The seat holds a servo motor's round sensor board, 43 mm across, at 13 mm above the floor of a recess in the aluminium rear cover, which may reach 110 °C while the board should stay cooler. The recess is 48 mm in diameter and 5 mm deep; about its centre, the board has 3.2 mm holes at a radius of 17 mm and at 30, 150 and 260°, with M3 threads in the floor below them, and a magnet holder 14 mm across turns in the middle. Height and centring must hold at that heat, and the need is 10,000 a year.

It has to be a poor conductor of heat that keeps its size when hot. A metal ring would pass the cover's heat straight to the board, and a thermoplastic would creep under the screws. Phenolic does neither, and is transfer moulded.

The shape is a cup, 47.7 mm outside, so it drops into the recess with 0.3 mm of play. A 20 mm hole in its 2.5 mm floor clears the turning holder by 3 mm all round. The board lies in a 43.2 mm rebate whose rim stands 1.2 mm above the seat face.

Three posts carry the board at its screws and run into the wall, which stiffens them. The screws go through board and posts into the cover, so one set clamps both. The posts follow the uneven angles, and the board can go on in one position only.

CAD program (build123d, mm):

```python
"""Encoder seat."""

import math
from build123d import *

MOULD_DRAFT = 1
LEAD_IN = 0.5
CLEAR_M3 = 3.4
SEAT_BORE = 48
SEAT_PLAY = 0.3
SEAT_HEIGHT = 13
SEAT_RIM = 1.2
SEAT_WALL = 2.5
SEAT_HOLE = 20
SEAT_POST_R = 3.6
BOARD_D = 43
BOARD_CIRCLE = 34
BOARD_PLAY = 0.2
BOARD_TURNS = (30, 150, 260)  # uneven, so that seat and board fit one way only
ON_Z = (Align.CENTER, Align.CENTER, Align.MIN)


def tan(degrees):
    return math.tan(math.radians(degrees))


def turned(point, degrees):
    c, s = math.cos(math.radians(degrees)), math.sin(math.radians(degrees))
    return (point[0] * c - point[1] * s, point[0] * s + point[1] * c)


BOARD_SCREWS = [turned((BOARD_CIRCLE / 2, 0), turn) for turn in BOARD_TURNS]


def section(*points):
    """A half section (r, z) to revolve; a third number rounds that corner."""
    with BuildSketch(Plane.XZ) as half:
        Polygon(*[p[:2] for p in points], align=None)
        for r, z, radius in [p for p in points if len(p) == 3]:
            fillet(half.vertices().sort_by_distance((r, z, 0))[0], radius)
    return half.sketch


outer, lean, top = (SEAT_BORE - SEAT_PLAY) / 2, tan(MOULD_DRAFT), SEAT_HEIGHT + SEAT_RIM
rebate, inner = (BOARD_D + BOARD_PLAY) / 2, outer - SEAT_WALL - LEAD_IN
with BuildPart() as seat:
    revolve(section((SEAT_HOLE / 2, 0), (outer - LEAD_IN, 0), (outer, LEAD_IN), (outer - (top - LEAD_IN) * lean, top), (rebate + 0.1, top), (rebate, SEAT_HEIGHT),
                    (inner, SEAT_HEIGHT), (inner - (SEAT_HEIGHT - SEAT_WALL) * lean, SEAT_WALL, 1), (SEAT_HOLE / 2 + 0.1, SEAT_WALL)), Axis.Z)
    with BuildSketch(Plane.XY.offset(1)):  # posts, which run into the wall
        with Locations(*[Rot(0, 0, turn) * Pos(BOARD_CIRCLE / 2 + 0.6, 0) for turn in BOARD_TURNS]):
            SlotCenterToCenter(1.2, 2 * SEAT_POST_R)
    extrude(amount=SEAT_HEIGHT - 1, taper=MOULD_DRAFT)
    with Locations(*BOARD_SCREWS):
        Cone(CLEAR_M3 / 2, CLEAR_M3 / 2 + SEAT_HEIGHT * lean * 0.6, SEAT_HEIGHT, align=ON_Z, mode=Mode.SUBTRACT)

result = seat.part
```
